- Shows four charge lights on top of a pool robot, each as a separate spot.
- Datum: centre of the window, at the shell's outer surface, which slopes 21° down towards the front.
- Shell, seen from above: a recess 39 × 8 with round ends, 2 deep square to the slope, over an opening of 36.6 × 5.6.
- Lights: at ±4.5 and ±13.5 along the window, 3.5 behind its centre and about 11 below.
- Between them lies the fixed clear housing of the electronics; its nearest surface is 7.4 below the datum.
- It must not stand proud of the shell, nor come loose in water.
- Sun, chlorine, fingers. 20,000 needed a year.

Through a plain clear pane the four lights would be seen only from in front, because they sit 11 mm down and 0.7 mm behind the opening's rear edge. So the pane carries four short light pipes on its underside, at the lights' own spacing of 9 mm. Each is 3 mm across at its tip and ends 6.3 mm below the datum, about 1 mm clear of the housing.

I mould it in clear polycarbonate, pane and pipes in one. It must be a UV-stabilised grade, since the plain one yellows and turns brittle in the sun. Seen from above, the pane is 38.8 × 7.8 mm, so it has 0.1 mm all round in the recess, and 1.8 mm thick, so its face stays 0.2 mm below the shell and isn't scuffed first. It rests on the ledge round the opening and is glued there. The shell has vents and fills with water, so the pressure is the same on both sides of the pane; the housing behind is sealed on its own.

The pipes stand upright, not square to the sloping pane, so that they leave the mould in line with the pane's upright edge. They don't stand over the lights: the opening ends 2.8 mm behind the centre and the lights lie at 3.5, so the pipes' axes are 3 mm in front of them. The tips are 4.7 mm above the lights, so the light comes in at a slant of about 33°. The pipes still carry it, but it is only about half of what they would catch straight above. A neighbouring light adds less than a tenth of that, so the spots stay apart. Lights twice as bright make up for the loss. The mould parts along the pane's slanted underside and still opens straight along the pipes, which taper by 1°.

The model, in CadQuery:

```python
"""Light window. The brief's datum is at x 0, y 55, z 226.3; y points to the robot's front and z up."""

from math import cos, radians, sin, tan
import cadquery as cq

LIGHT_Y, LIGHT = 55, (43, 12)
LED_X = (-13.5, -4.5, 4.5, 13.5)

LIGHT_PLANE = cq.Plane(
    origin=(0, LIGHT_Y, 226.3), xDir=(1, 0, 0), normal=(0, sin(radians(21)), cos(radians(21)))
)

length, width = LIGHT[0] - 4.2, LIGHT[1] - 4.2

# What lies between two planes parallel to the light window
layer = cq.Workplane(LIGHT_PLANE).workplane(offset=-2).rect(60, 30).extrude(2 - 0.2)

window = (
    cq.Workplane("XY", origin=(0, LIGHT_Y, 214))
    .rect(length, width)
    .extrude(232 - 214)
    .edges("|Z")
    .fillet(width / 2 - 0.4)
    .intersect(layer)
)

# light pipes
root, tip = 225.3, 220
pipe = cq.Solid.makeCone(3 / 2, 3 / 2 + tan(radians(1)) * (root - tip), root - tip)
pipes = (
    cq.Workplane("XY", origin=(0, LIGHT_Y - 0.5, tip))
    .pushPoints([(x, 0) for x in LED_X])
    .eachpoint(lambda loc: pipe.moved(loc))
)

result = window.union(pipes)
```
